In this wheel the motor's rotor is outside and carries the tyre directly. The part is the rotor's shell.

- Outside: seat for a press-on tyre 360/85-270, so 270 mm diameter.
- Inside: 32 arc magnets, 3 mm thick and 70 long, edge to edge, starting 28 mm from the inner end. They run 0.8 mm clear of a stator 240.4 mm across, with about 0.9 T in the gap, and the part must close their magnetic circuit.
- Ends: two bearing covers with 9 mm flanges, their seating faces 126 mm apart. Each has twelve M4 x 20 screws on a 258 mm circle and a spigot that will be turned to suit this part's bore.
- The magnets need a positive stop along the axis while the glue sets.
- Load 2,900 N through the tyre, up to 320 N m in braking, up to 400 rpm, outdoors. 240 a year.

Stator, gap and magnets add up to a bore of 240.4 + 1.6 + 6 = 248 mm, so the tyre's seat leaves an 11 mm wall. The wall has to carry flux, which rules out aluminium. Half a pole is 12.2 mm of arc; at 0.9 T it puts about 1.0 T through 11 mm of steel, well below saturation. S235 tube does this, and turning it wastes far less than solid bar.

For the first 28 mm the bore is only 245 mm. That step is the magnets' stop, and it costs one extra pass on the lathe. Both bores are turned concentric, so the covers' spigots hold the bearings in line.

Each end face has twelve M4 holes with 13 mm of thread, enough for the 11 mm of screw that passes the flange. The bore's mouths are chamfered 1 mm, to lead in the spigots and their seals.

The part in FreeCAD (millimetres):

```python
"""Drum."""

import math
import FreeCAD as App
import Part
from FreeCAD import Vector

DRUM_D, DRUM_L, COVER_T = 270, 126, 9  # the drum is the seat of a press-on tyre DIN 7845 360/85-270
MOTOR_W = DRUM_L + 2 * COVER_T
DRUM_BORE, DRUM_STEP_D = 248, 245  # the magnets stop on the step
COVER_SCREWS = 12
COVER_PCD = 258
COVER_TAP = 13
STACK_L = 70
STACK_Z = (MOTOR_W - STACK_L) / 2
TAP_DRILL = {3: 2.5, 4: 3.3, 5: 4.2, 8: 6.8}


def polar(r, angle):
    return r * math.cos(math.radians(angle)), r * math.sin(math.radians(angle))


def circle_of(pcd, count, start=0):
    return [polar(pcd / 2, start + 360 * k / count) for k in range(count)]


COVER_HOLES = circle_of(COVER_PCD, COVER_SCREWS, 15)


def half_section(*corners):
    """Section of a turned piece through corners (r, z), or (r, z, chamfer)."""
    points = []
    for before, corner, after in zip(corners[-1:] + corners[:-1], corners, corners[1:] + corners[:1]):
        here = Vector(corner[0], 0, corner[1])
        if len(corner) > 2:
            for other in (before, after):
                along = Vector(other[0], 0, other[1]) - here
                along.normalize()
                points.append(here + along * corner[2])
        else:
            points.append(here)
    return Part.Face(Part.makePolygon(points + points[:1]))


def drill_depth(d, thread):
    """Full-diameter depth drilled for a blind thread."""
    return thread + math.ceil(2 * (d - TAP_DRILL[d])) + 1


def tapped_hole(d, thread):
    """A blind tapped hole along -z, with its drill point."""
    core, depth = TAP_DRILL[d] / 2, drill_depth(d, thread)
    section = half_section((0, 0), (d / 2, 0), (d / 2, -thread), (core, -thread), (core, -depth), (0, -depth - 0.6 * core))
    return section.revolve(Vector(0, 0, 0), Vector(0, 0, 1), 360)


drum = half_section((DRUM_STEP_D / 2, 0, 1), (DRUM_D / 2, 0, 0.5), (DRUM_D / 2, DRUM_L, 0.5), (DRUM_BORE / 2, DRUM_L, 1),
                    (DRUM_BORE / 2, STACK_Z - COVER_T), (DRUM_STEP_D / 2, STACK_Z - COVER_T)).revolve(Vector(0, 0, 0), Vector(0, 0, 1), 360)
hole = tapped_hole(4, COVER_TAP)
drum = drum.cut([hole.transformed(App.Placement(Vector(x, y, z), App.Rotation(Vector(1, 0, 0), turn)).toMatrix())
                 for x, y in COVER_HOLES for z, turn in ((0, 180), (DRUM_L, 0))])

result = drum
Part.show(result)
```
